Design the shaft that joins a worm wheel to the reducer in the arm's elbow. The wrist uses the same one, so we need 60 a year.

Measure along the axis from the reducer-side face of the first bearing. Both bearings are 10 × 19 × 5 mm, at 0 to 5 and 41 to 46. The wheel has a 10 mm bore. Its rim starts at 14, its hub ends at 40.8, and an M4 set screw sits at 28. On the other side, the reducer's 10 mm bore runs from -41 to -10. It has a flat 4.22 mm from the axis between -37 and -11.

A 4 mm sensor rod turns at another speed along the axis and must pass right through. The shaft runs at 233 rpm in a greased housing and carries up to 2.3 N m.

Everything on this shaft has a 10 mm bore, so it is one turned bar of 9.99 mm with a single collar. The collar is 12.5 mm across and fills the space from 5 to 14, between the first bearing and the wheel. The wheel is thus located without a separate spacer.

A 5.5 mm bore lets the sensor rod through with 0.75 mm all round. Two flats are milled 4.2 mm from the axis. One enters the reducer and engages over 20 mm; the other takes the set screw.

The flats leave a 1.45 mm wall. Counted as a tube of only 8.4 × 5.5 mm, that section sees about 24 MPa at 2.3 N m. Strength is no issue, so I take 303 stainless, which turns and drills cleanly and does not rust if moisture gets in.

The model, in CadQuery:

```python
"""Input shaft, along z with the reducer's end down. The first bearing's reducer-side face, the brief's zero, lies at z = 77."""

import cadquery as cq

FOREARM_Y = 95
GEAR_BACK_Y = 118
CLEAR = {3: 3.4, 4: 4.5, 5: 5.5, 6: 6.6, 8: 9, 10: 10.5}


def turned(diameter, a, b):
    """A round length of the shaft along z, from a to b."""
    return cq.Workplane("XY", origin=(0, 0, a)).circle(diameter / 2).extrude(b - a)


def flat(height, a, b):
    """The cutter for a flat on the +x side of a shaft along z."""
    return cq.Workplane("XY", origin=(height, 0, a)).box(20, 60, b - a, centered=(False, True, False))


collar = turned(12.5, 82, FOREARM_Y - 4).edges("%CIRCLE").chamfer(0.3)

shaft = (
    turned(9.99, 46, GEAR_BACK_Y + 5)
    .cut(turned(CLEAR[5], 46, GEAR_BACK_Y + 5))
    .faces("<Z or >Z")
    .edges()
    .chamfer(0.3)
    .union(collar.cut(turned(CLEAR[5], 82, FOREARM_Y - 4)))
    .cut(flat(4.2, 46, 68))
    .cut(flat(4.2, FOREARM_Y + 5, FOREARM_Y + 15))
)

result = shaft
```
